We need a ring that clamps the flow-dividing parts inside the inlet of a gas flow controller. They are a stack of screens and sleeves, pushed in through the inlet port against a shoulder.

Depths from the port face:
- 0 to 11 mm: taken by the pipe fitting.
- To 27 mm: G1/2 thread (20.955 × 1.814) in anodised aluminium. The last three pitches may be incomplete.
- 27 to 30 mm: plain, 19 mm bore.
- From 30 mm: 18.5 mm bore with the stack. Its first piece is a mesh screen, 18.3 mm across, with its face at 30 mm, give or take the stack's tolerance.

The gas passage through the stack is 16 mm wide and must stay open. The ring is tightened to 2 N m and comes out through the port when the screens are serviced. The gas is dry nitrogen at up to 10 bar gauge, 0 to 50 °C. Quantity: 1,500 a year.

The ring must press on a screen at 30 mm depth, while good thread ends about 5.5 mm before the tapped length does. So it has two parts: 6 mm of G1/2 thread, and a plain nose that reaches past the incomplete turns. The nose is 18.1 mm across, so it fits into the 18.5 mm bore behind a short stack. The full thread starts 9.5 mm from the nose's end, at 20.5 mm depth, and the good thread ends at 21.56 mm, so the ring can follow a stack that is 1 mm short. With a nose 1 mm shorter, it could follow by only 0.06 mm before it may bind in the incomplete turns and leave the stack loose.

It is turned from 316L and passivated. An aluminium ring could gall in the aluminium thread, and this one has to come out again.

The 16 mm bore matches the stack, so the ring adds no step to the gas passage. That leaves a nose wall of 1.05 mm. At 2 N m the clamping force is about 2/(0.2 × 0.021) = 480 N, which on the nose's 56 mm² is 9 MPa.

A slot 3 mm wide and 1.5 mm deep across the outer face takes a flat driver through the port. With a length of 15.5 mm, the ring stops 3.5 mm short of the pipe fitting.

The model, in build123d:

```python
"""Retaining ring. z = 0 is the nose's end, 30 mm deep in the port; +z points out towards the port face."""

from build123d import *

UP = (Align.CENTER, Align.CENTER, Align.MIN)
SIDE = 35
STACK_D = 18.3
STACK_BORE = 16
THREAD_D, RING_L, RING_NOSE = 20.955, 15.5, 9.5  # G1/2
RING_SLOT = (3, 1.5)  # width, depth


def half_section(*points):
    """The face that a turned piece is revolved from, given as (diameter, z) corners."""
    with BuildSketch(Plane.XZ) as sketch:
        Polygon(*[(d / 2, z) for d, z in points], align=None)
    return sketch.sketch


nose = STACK_D - 0.2
with BuildPart() as part:
    revolve(half_section((STACK_BORE, 0), (nose, 0), (nose, RING_NOSE - 1.4), (THREAD_D, RING_NOSE),
                         (THREAD_D, RING_L), (STACK_BORE, RING_L)), Axis.Z)
    with Locations((0, 0, RING_L - RING_SLOT[1])):
        Box(RING_SLOT[0], SIDE, RING_SLOT[1], align=UP, mode=Mode.SUBTRACT)

result = part.part
```
